Design the spool that winds the hauling belt of a router sled. Heights are from the middle plane of its housing.

- It turns on a fixed acetal hub of R43.2, in silicone grease, between faces at ±8.9. The room round it ends at R65.4.
- Belt: 6 mm wide, 1.4 mm thick, 2 mm tooth pitch, steel cords, its middle at height −3.95. The spool stores 4.23 m, teeth outward, and holds the inner end.
- Drive: a steel idler of 13 teeth, module 1.5, 25 degrees, 73.05 mm from the axis, from −0.5 to 8.1. Its teeth are 2.11 mm thick; backlash is 0.2 mm once the belt's pull has drawn the spool, within its play on the hub, 0.3 mm toward the idler. The spool turns once for seven turns of a 12-tooth pinion.
- Torque: 11 N m steady, 14 N m briefly.
- Life: 0.8 million turns under load.
- 12,000 a year.

Seven to one from 12 teeth means 84 teeth, on a pitch radius of 63 mm. At 11 N m a tooth bears 175 N, or 6 × 175 × 3.1/(8 × 3.7²) = 30 MPa. PA6-GF30 endures about 50 MPa for a million loads by handbook values, and moulding makes teeth, drum and flange in one piece.

The teeth have no draft over 8 mm, so they bear evenly, and taper only at their ends. The rim under them is 4.1 mm thick, tied to the drum by a 2.4 mm web and 12 ribs.

The belt winds below the web, on a drum of R46.2. Out to the R64.5 flange there is room for π(64.5² − 46.2²)/1.4 = 4.5 m, less a little for the belt's anchor. The groove is 6.3 mm wide and flares outward. Two slides form it.

Eight belt teeth lock into a ridged slot in the drum, and a window in the flange lets the end in. The bore is R43.55, free on the hub even when a tight coil squeezes the drum.

CAD program (CadQuery, mm):

```python
"""Spool."""

import math
import cadquery as cq

DRAFT, FINE_DRAFT, SHUT_OFF = 1.0, 0.6, 3.2  # the last where steel shuts on steel
ARM_HALF_H = 10.9
ARM_PLATE = 2.6
RECESS = 0.6
MODULE, PRESSURE_ANGLE, BACKLASH = 1.5, 25, 0.2
TOOTH_SHIFT = 0.15
SPOOL_TEETH = 84
ROOT_ROUND_H = 0.28  # the spool's narrow gaps end in one round that runs into both flanks
TOOTH_FACE = 8  # so far the spool's teeth have no draft, and bear evenly; their ends taper and lead them into mesh
GEAR_Z = -0.5
END_PLAY = 0.2
SPOOL_BORE_R, DRUM_R, SPOOL_WEB, SPOOL_RIM_R, SPOOL_RIBS = 43.55, 46.2, 2.4, 57, 12  # the bore runs in silicone grease
FLANGE_R, GROOVE_W, GROOVE_FLARE = 64.5, 6.3, 0.3  # the groove takes the whole belt; flange and web prop the drum: a full coil at full pull closes the bore by under 0.4
ANCHOR_R, ANCHOR_TEETH, ANCHOR_SLOT, ANCHOR_RIDGE, ANCHOR_WALL, ANCHOR_WINDOW = 45.2, 8, 1.55, 0.55, 1.2, (7, 11)  # the belt's inner end
GATE_R, GATE_PAD_D, GATE_DIMPLE_D, GATE_DIMPLE, SPOOL_RIB_DROP = 52.5, 5.2, 3, 0.5, 1  # the gate is drilled off below the thrust face
BELT_T = 1.4
BELT_PITCH = 2
BELT_Z = -3.95


def polar(r, angle):
    return r * math.cos(math.radians(angle)), r * math.sin(math.radians(angle))


def lean(height, draft=DRAFT):
    """How far a drafted wall moves in over its height."""
    return abs(height) * math.tan(math.radians(draft))


ARM_ROOM = ARM_HALF_H - ARM_PLATE
SPOOL_ROOM = ARM_ROOM + RECESS
SPOOL_END = SPOOL_ROOM - END_PLAY
SPOOL_ROOT_R = MODULE * (SPOOL_TEETH / 2 - 1.25)


def level(z):
    return cq.Workplane("XY", origin=(0, 0, z))


def turned(profile):
    """A profile of (radius, z) revolved about z."""
    return cq.Workplane("XZ").polyline(profile).close().revolve(360, (0, 0, 0), (0, 1, 0))


def gear_outline(z, inset=0):
    """Involute spur teeth, the first one on +x."""
    thickness = (math.pi * MODULE - BACKLASH) / 2 + TOOTH_SHIFT
    pitch_r = MODULE * SPOOL_TEETH / 2
    base_r = pitch_r * math.cos(math.radians(PRESSURE_ANGLE))
    tip_r, root_r = pitch_r + MODULE - inset, SPOOL_ROOT_R - inset
    foot_r = SPOOL_ROOT_R + ROOT_ROUND_H - inset * math.sin(math.radians(PRESSURE_ANGLE))
    flank_r = (foot_r + tip_r) / 2

    def involute(r):
        return math.tan(math.acos(base_r / r)) - math.acos(base_r / r)

    def half_angle(r):
        # an involute moved in by the inset is the same involute, turned about the axis
        return math.degrees(thickness / (2 * pitch_r) + involute(pitch_r) - involute(r) - inset / base_r)

    step = 360 / SPOOL_TEETH
    wire = level(z).moveTo(*polar(foot_r, -half_angle(foot_r)))
    for k in range(SPOOL_TEETH):
        middle = k * step
        wire = (
            wire
            .threePointArc(polar(flank_r, middle - half_angle(flank_r)), polar(tip_r, middle - half_angle(tip_r)))
            .threePointArc(polar(tip_r, middle), polar(tip_r, middle + half_angle(tip_r)))
            .threePointArc(polar(flank_r, middle + half_angle(flank_r)), polar(foot_r, middle + half_angle(foot_r)))
            .threePointArc(polar(root_r, middle + step / 2), polar(foot_r, middle + step - half_angle(foot_r)))
        )
    return wire.close()


ANCHOR_STEP = math.degrees(BELT_PITCH / (ANCHOR_R + BELT_T / 4))
ANCHOR_ARC, BRIDGE_OUT = ANCHOR_TEETH * ANCHOR_STEP, ANCHOR_R + ANCHOR_SLOT + ANCHOR_WALL
GROOVE_LOW, GROOVE_HIGH = BELT_Z - GROOVE_W / 2, BELT_Z + GROOVE_W / 2


def anchor_slot(z, inset=0):
    """A curved slot in the drum, with a ridge between each two of the belt's teeth. It runs out through the bridge's end on +x."""
    back, tip, mouth = ANCHOR_R + inset, ANCHOR_R + ANCHOR_SLOT - inset, -BELT_PITCH / 4 + inset
    last = ANCHOR_ARC + ANCHOR_STEP / 4 - math.degrees(inset / ANCHOR_R)
    widen = 0.655 * inset / BELT_PITCH  # the ridges grow as the slot narrows
    tooth = (
        (tip, 0.28 - widen),
        (tip - ANCHOR_RIDGE, 0.4 - widen),
        (tip - ANCHOR_RIDGE, 0.6 + widen),
        (tip, 0.72 + widen),
    )
    face = [(tip, mouth), *[polar(r, (k + part) * ANCHOR_STEP) for k in range(ANCHOR_TEETH) for r, part in tooth], polar(tip, last)]
    return (
        level(z)
        .moveTo(back, mouth)
        .threePointArc(polar(back, ANCHOR_ARC / 2), polar(back, last))
        .polyline(face[::-1], includeCurrent=True)
        .close()
    )


def drum_section(z):
    """The drum with the bridge over the slot: the belt comes out along a flat, and its second turn climbs a ramp onto the bridge."""
    last = ANCHOR_ARC + ANCHOR_STEP
    ramp, flat = math.degrees(math.acos(DRUM_R / BRIDGE_OUT)), math.degrees(math.acos(ANCHOR_R / DRUM_R)) + 1
    return (
        level(z)
        .moveTo(BRIDGE_OUT, 0)
        .threePointArc(polar(BRIDGE_OUT, last / 2), polar(BRIDGE_OUT, last))
        .lineTo(*polar(DRUM_R, last + ramp))
        .threePointArc((-DRUM_R, 0), polar(DRUM_R, -flat - 1))
        .lineTo(ANCHOR_R, 0)
        .close()
    )


web_top, rib_top = GEAR_Z + SPOOL_WEB, SPOOL_END - SPOOL_RIB_DROP
teeth_top = GEAR_Z + TOOTH_FACE

spool = gear_outline(GEAR_Z).extrude(TOOTH_FACE)
tooth_ends = cq.Solid.makeLoft(
    [gear_outline(teeth_top).val(), gear_outline(SPOOL_END, lean(SPOOL_END - teeth_top, SHUT_OFF)).val()], True
)
spool = spool.union(cq.Workplane(obj=tooth_ends))

narrow = lean(SPOOL_END - web_top)
spool = spool.cut(turned([(DRUM_R, SPOOL_END), (SPOOL_RIM_R, SPOOL_END), (SPOOL_RIM_R - narrow, web_top), (DRUM_R + narrow, web_top)]))

ribs = (
    level(web_top)
    .polarArray((DRUM_R + SPOOL_RIM_R) / 2, 0, 360, SPOOL_RIBS)
    .rect(SPOOL_RIM_R - DRUM_R + 2, 1.6)
    .extrude(rib_top - web_top, taper=DRAFT)
)
gate_pad = level(web_top).center(GATE_R, 0).circle(GATE_PAD_D / 2).extrude(rib_top - web_top, taper=DRAFT)
gate_dimple = level(rib_top - GATE_DIMPLE).center(GATE_R, 0).circle(GATE_DIMPLE_D / 2).extrude(GATE_DIMPLE)
spool = spool.union(ribs).union(gate_pad).cut(gate_dimple)

# the belt's groove flares a little, between the web and the flange
spool = spool.union(turned([
    (0, GEAR_Z),
    (SPOOL_ROOT_R - 0.5, GEAR_Z),
    (ANCHOR_R - 0.5, GROOVE_HIGH),
    (ANCHOR_R - 0.5, GROOVE_LOW),
    (FLANGE_R, GROOVE_LOW - GROOVE_FLARE),
    (FLANGE_R, -SPOOL_END),
    (0, -SPOOL_END),
]))
spool = spool.union(drum_section(-SPOOL_END).extrude(GEAR_Z + SPOOL_END))

wide = SPOOL_BORE_R + lean(SPOOL_END, FINE_DRAFT)
spool = spool.cut(turned([(0, -SPOOL_END), (wide, -SPOOL_END), (SPOOL_BORE_R, GEAR_Z), (wide, SPOOL_END), (0, SPOOL_END)]))

slot = cq.Solid.makeLoft(
    [anchor_slot(-SPOOL_END).val(), anchor_slot(GROOVE_HIGH, lean(GROOVE_HIGH + SPOOL_END, FINE_DRAFT)).val()], True
)
spool = spool.cut(cq.Workplane(obj=slot))

# the belt's end is passed out through the flange here, and then pressed edgewise into the slot
window = (
    level(-SPOOL_END)
    .moveTo(ANCHOR_R, -ANCHOR_WINDOW[1])
    .lineTo(ANCHOR_R + ANCHOR_WINDOW[0], -ANCHOR_WINDOW[1])
    .lineTo(ANCHOR_R + ANCHOR_WINDOW[0], 0.4)
    .lineTo(ANCHOR_R, 0.4)
    .close()
    .extrude(GROOVE_LOW + SPOOL_END)
)
spool = spool.cut(window)

result = spool
```
